Alcohol vapour from the dryer end of a wafer-cleaning bench is drawn off at −200 Pa through a plenum, whose rear wall is wanted: x 2800–3920, z 161–860 mm (x from the loading end, z above the floor). It closes against the plenum's floor (top at z 171), roof and end baffles, and must also draw some air from the robot's lane behind it. On its rear face it takes an exhaust duct of 200 mm, bore 192, at (x, z) = (3440, 280), a rail shroud's M6 screw at (3590, 724) and a locating lug 60 mm wide at x 3600, z 166–178; pipes cross at (3000, 490) and (3288, 215), 32 mm, (3060, 500) and (3280, 500), 50 mm, and (2825, 420), (3185, 420), (3325, 235), (3200, 182), 20 mm, and a 20 mm floor drain of bore 16 starts at (3000, 179). We build 12 a year.

Only vapour and drips reach this wall, so it is PP, routed from 10 mm plate and welded to the rest of the plenum.

The duct butts against the rear face. Its hole is therefore 192 mm, the duct's bore: the 4 mm duct wall has a full ring to be welded to, and no step stands in the air.

Two slots of 150 × 16 mm at z 620, at x 3000 and 3400, draw on the robot's lane. At the full 200 Pa they pass at most 0.6 × 0.0047 m² × 18 m/s = 0.05 m³/s.

The drain's hole is centred at z 179, which puts the lowest point of its 16 mm bore at 171, level with the plenum's floor, so no puddle stays. Holes for pipes have 0.4 mm of play, enough to push them through before welding. The shroud's screw has an M6 thread cut straight into the plate.

The part in CadQuery (millimetres):

```python
"""Solvent plenum back."""

import cadquery as cq


def row(count, pitch, middle=0):
    return [middle + pitch * (k - (count - 1) / 2) for k in range(count)]


LENGTH = 4000
SKIRT_Z = 100
MIDDLE = LENGTH / 2
WALL_T = 1
STUB_X = row(3, 1440, MIDDLE)
STUB_D = 200
TUBE = 50
PAD_T = 10
FLOOR_Z = SKIRT_Z + PAD_T + TUBE + WALL_T
STATION = 400
MODULES = row(4, 2 * STATION, MIDDLE)
WASH_X = MODULES[-1] - STATION / 2
DRYER_X = MODULES[-1] + STATION / 2
PLATE = 10
CORNER_R = 6
PLENUM_Y = (680, 820)
PLENUM_Z = 860
PLENUM_X = (2800, 3920)
DUCT_Z = 280
DUCT_WALL = 4
EXHAUST_SLOT, LOW_SLOT_Z = (300, 16), 620
TANK = (260, 280)
TANK_X_OUT = TANK[0] / 2 + PLATE
PIPE_D = 20
PIPE_WALL = 2
NIPPLE_L = 40
PIPE_BORE = PIPE_D - 2 * PIPE_WALL
DRAIN_D = 32
SLEEVE_D = 50
WATER_Z = 420
VALVE_PORT = 35
SPRAY_X = -175
DRYER_Z = 320
DRYER_FILL_X = -TANK_X_OUT - NIPPLE_L - VALVE_PORT
DRYER_DRAIN_AT = (-75, DRYER_Z - PLATE - NIPPLE_L - VALVE_PORT)
STANDPIPE_X = -112
SPILL_Z = 215
WASH_DRAIN_Z = 490
CABLE_SLEEVE_X = -140
HOSE_SLEEVE_X = 80
SLEEVE_Z = 500
PIPE_PLAY = 0.4
# Diameter and (x, z) places of the straight pipes that cross the plate
LINES = {
    "Water pipe": (PIPE_D, [(DRYER_X + DRYER_FILL_X, WATER_Z)]),
    "Water branch": (PIPE_D, [(WASH_X + SPRAY_X, WATER_Z)]),
    "Dryer drain pipe": (PIPE_D, [(DRYER_X + DRYER_DRAIN_AT[0], DRYER_DRAIN_AT[1])]),
    "Tail pipe": (DRAIN_D, [(WASH_X, WASH_DRAIN_Z), (DRYER_X + STANDPIPE_X, SPILL_Z)]),
    "Tray drain pipe": (PIPE_D, [(MODULES[-1], 182)]),
    "Plenum drain pipe": (PIPE_D, [(WASH_X, FLOOR_Z + PLATE + PIPE_BORE / 2)]),
    "Cable sleeve": (SLEEVE_D, [(MODULES[-1] + u, SLEEVE_Z) for u in (CABLE_SLEEVE_X, HOSE_SLEEVE_X)]),
}
SHROUD_SCREW_X = row(4, 1060, MIDDLE)
SHROUD_SCREW_Z = 724

# Drawn on the rear face, in x and z
rear = cq.Workplane("XZ", origin=(0, PLENUM_Y[1], 0))

plenum_back = (
    rear.moveTo(sum(PLENUM_X) / 2, (FLOOR_Z + PLENUM_Z) / 2)
    .rect(PLENUM_X[1] - PLENUM_X[0], PLENUM_Z - FLOOR_Z)
    .extrude(PLATE)
)

for d, places in LINES.values():
    plenum_back = plenum_back.cut(
        rear.pushPoints(places).circle((d + PIPE_PLAY) / 2).extrude(PLATE)
    )

# Its slots draw clean air from the robot's lane.
exhaust_slots = (
    rear.pushPoints([(WASH_X, LOW_SLOT_Z), (DRYER_X, LOW_SLOT_Z)])
    .rect(EXHAUST_SLOT[0] / 2, EXHAUST_SLOT[1])
    .extrude(PLATE)
    .edges("|Y")
    .fillet(CORNER_R)
)
duct_hole = rear.moveTo(STUB_X[2], DUCT_Z).circle(STUB_D / 2 - DUCT_WALL).extrude(PLATE)
screw_hole = rear.moveTo(SHROUD_SCREW_X[-1], SHROUD_SCREW_Z).circle(6 / 2).extrude(PLATE)

result = plenum_back.cut(exhaust_slots).cut(duct_hole).cut(screw_hole)
```
